Base of a 1U rack power box; it carries everything else. 4,000 a year, dry room.

Datum: centre of the underside, x across, y along, z up. Sizes in mm.
- Envelope 443 (y) x 95.3 (x) x 42, open on top; nothing below z = 0.
- Windows, y by z, all centred at z 21. +x wall: 38.7 x 30.7 at y -192.8, -144.8, 2.2, 50.2; 29.3 x 27.7 at -57, 142; cord bushing, 25.4 round with side flats 23 apart, at 202. M5 stud at y 104, z 33.
- -x wall: 25.5 x 33.5 at y -107, -56.
- Snap catches allow a wall up to 1.5 with finish.
- Each end: M4 threads at x ±12.7, ±38.1; z 8.9, 34.3.
- Lid: M3 threads at x -40.65 (y -196, -31, 134), 40.65 (-144.5, -25, 146), 0 (±214.5).
- Floor: M5 earth stud (27, 170); 7.1 standoffs (-22.5, 178), (-9.5, 178); tie points at x -10, y 10, 55, 100.
- Cord pull 156 N.

One folded piece of DC01, 1.2 thick, keeps the tray earthed as a whole. With 0.07 of powder on each face the wall is 1.34, inside the catches' 1.5. A turret punch and a brake suit 4,000 a year and need only small forming tools, no full die.

All folds share an inside radius of 1. The windows stay at least 2 clear of them, and 9.3 of wall remains between neighbouring large windows. The top flanges are 12 wide. The end lips are 5, with a tab out to 12 for the end screw. The long bends stop 5.5 short of the ends, so that the end lips can fold past them.

Sheet of 1.2 gives an M3 screw little more than two turns, so the lid's holes are drawn into tapped collars 2.4 deep. The end holes are 5.4, for M4 clinch nuts. Three bridges, 20 x 4, are lanced 3.5 upward, so a tie passes beneath them without hanging below the floor.

The model, in CadQuery:

```python
"""Tray."""

import cadquery as cq

LENGTH, DEPTH, HEIGHT = 443, 95.3, 43.2
T, BEND_R = 1.2, 1
TRAY_H = HEIGHT - T
FLANGE, END_LIP, END_TAB = 12, 5, 12  # top flanges; at each end a lip, with a tab for the lid's screw
END_HALF = DEPTH / 2 - T - 0.2  # the end walls stand between the long ones
LONG_BEND = LENGTH / 2 - END_LIP - 0.5  # the long bends stop short of the end lips and leave a slit at each lower corner
RELIEF_W, RELIEF_PAST = 1.5, 0.6
SCREW_X, SCREW_Y = DEPTH / 2 - 7, LENGTH / 2 - 7
LID_SCREWS = ([(-SCREW_X, y) for y in (-196, -31, 134)] + [(SCREW_X, y) for y in (-144.5, -25, 146)]
              + [(0, -SCREW_Y), (0, SCREW_Y)])
LID_THREAD, COLLAR_H = 3, 1.2  # tapped collars
EAR_GRID = 25.4
CLINCH_HOLE = 5.4
END_HOLES = [(i * EAR_GRID, HEIGHT / 2 + j * EAR_GRID) for i in (-1.5, -0.5, 0.5, 1.5) for j in (-0.5, 0.5)]
PANEL_Z, PANEL_PLAY = TRAY_H / 2, 0.3
C19_PITCH, BANK_Y, BANK_PITCH = 48, -168.8, 195
C19_Y = [BANK_Y + bank * BANK_PITCH + side * C19_PITCH / 2 for bank in (0, 1) for side in (-1, 1)]
C13_Y = [-107, -56]  # two upright outlets on the other face
BREAKER_Y = [-57, 142]  # one beside each pair of outlets
CORD_Y = 202
CORD_HOLE = 25.4
CORD_FLATS = 23
STUD_D = 5
BOND_STUD = (104, 33)
EARTH_STUD = (27, 170)
STRIP_AT = (-16, 178)
STRIP_PITCH = 13
STANDOFF_D = 7.1
STANDOFFS = [(STRIP_AT[0] + side * STRIP_PITCH / 2, STRIP_AT[1]) for side in (-1, 1)]
TIE_X, TIE_Y, TIE_BRIDGE = -10, (100, 55, 10), (20, 4, 3.5)  # bridges lanced from the floor for the cable ties
C19 = {"recess": (35.6, 27.6), "wall": 1.4}
C13 = {"recess": (31, 23), "wall": 1.1}
CUTOUT_R = 1
BREAKER_BODY = (29, 27.4)
BREAKER_CUTOUT = [size + PANEL_PLAY for size in BREAKER_BODY]
ABOVE = (True, True, False)


def cutout(kind):
    return [size + 2 * kind["wall"] + PANEL_PLAY for size in kind["recess"]]


def channel(width, length, flange):
    """Floor, two bent-up walls along Y, and their top flanges."""
    outside = cq.Workplane().box(width, length, TRAY_H, centered=ABOVE).edges("|Y").fillet(BEND_R + T)
    inside = (cq.Workplane(origin=(0, 0, T)).box(width - 2 * T, length, TRAY_H - 2 * T, centered=ABOVE)
              .edges("|Y").fillet(BEND_R))
    mouth = cq.Workplane(origin=(0, 0, TRAY_H - T)).box(width - 2 * flange, length, T, centered=ABOVE)
    return outside.cut(inside).cut(mouth)


def panel_cutouts(x, ys, size, depth):
    """Rounded openings in a long wall, sized along Y and Z."""
    return (cq.Workplane("YZ", origin=(x, 0, 0)).pushPoints([(y, PANEL_Z) for y in ys])
            .rect(*size).extrude(depth).edges("|X").fillet(CUTOUT_R))


outer, tab_y = BEND_R + T, LONG_BEND + RELIEF_W
span, width, rise = TIE_BRIDGE
arch = [(-span / 2, 0), (rise - span / 2, rise), (span / 2 - rise, rise), (span / 2, 0)]

floor = cq.Workplane().box(DEPTH - 2 * (outer + RELIEF_PAST), 2 * tab_y, T, centered=ABOVE)

# long walls
long_walls = channel(DEPTH, 2 * LONG_BEND, FLANGE)

# end walls
end_walls = (channel(LENGTH, 2 * END_HALF, END_LIP)
             .rotate((0, 0, 0), (0, 0, 1), 90)
             .cut(cq.Workplane().box(DEPTH, 2 * tab_y, T, centered=ABOVE)))

end_tabs = (cq.Workplane(origin=(0, 0, TRAY_H))
            .pushPoints([(0, side * (LENGTH - FLANGE - END_LIP) / 2) for side in (-1, 1)])
            .rect(END_TAB, FLANGE - END_LIP).extrude(-T))

# the long walls close the corners
corners = (cq.Workplane("YZ", origin=(DEPTH / 2 - T, 0, 0))
           .polyline([(LONG_BEND, outer), (LENGTH / 2, outer), (LENGTH / 2, TRAY_H), (tab_y, TRAY_H),
                      (tab_y, TRAY_H - outer - RELIEF_PAST), (LONG_BEND, TRAY_H - outer - RELIEF_PAST)])
           .close().extrude(T)
           .mirror("XZ", union=True)
           .mirror("YZ", union=True))

tray = floor.union(long_walls).union(end_walls).union(end_tabs).union(corners)

lid_screws = cq.Workplane(origin=(0, 0, TRAY_H)).pushPoints(LID_SCREWS)
tray = (tray.union(lid_screws.circle((LID_THREAD + T) / 2).extrude(-(T + COLLAR_H)))
        .cut(lid_screws.circle(LID_THREAD / 2).extrude(-(T + COLLAR_H))))

tray = tray.cut(cq.Workplane("XZ").pushPoints(END_HOLES).circle(CLINCH_HOLE / 2).extrude(LENGTH, both=True))

# The flats stand at the sides, so that the bushing's catches bear next to the wall's bends.
cord_plane = cq.Workplane("YZ", origin=(DEPTH / 2, CORD_Y, PANEL_Z))
cord_hole = (cord_plane.circle(CORD_HOLE / 2).extrude(-T)
             .intersect(cord_plane.rect(CORD_FLATS, 2 * CORD_HOLE).extrude(-T)))
bond_hole = cq.Workplane("YZ", origin=(DEPTH / 2, 0, 0)).pushPoints([BOND_STUD]).circle(STUD_D / 2).extrude(-T)
tray = (tray.cut(panel_cutouts(DEPTH / 2, C19_Y, cutout(C19), -T))
        .cut(panel_cutouts(DEPTH / 2, BREAKER_Y, BREAKER_CUTOUT, -T))
        .cut(cord_hole)
        .cut(bond_hole)
        .cut(panel_cutouts(-DEPTH / 2, C13_Y, cutout(C13)[::-1], T)))

tray = (tray.cut(cq.Workplane().pushPoints([EARTH_STUD]).circle(STUD_D / 2).extrude(T))
        .cut(cq.Workplane().pushPoints(STANDOFFS).circle(STANDOFF_D / 2).extrude(T))
        .cut(cq.Workplane().pushPoints([(TIE_X, y) for y in TIE_Y]).rect(width, span).extrude(T)))

# bridges for the ties
bridge = (cq.Workplane("YZ", origin=(TIE_X, 0, 0))
          .polyline(arch + [(y, z + T) for y, z in reversed(arch)]).close()
          .extrude(width / 2, both=True))
for y in TIE_Y:
    tray = tray.union(bridge.translate((0, y, 0)))

result = tray
```
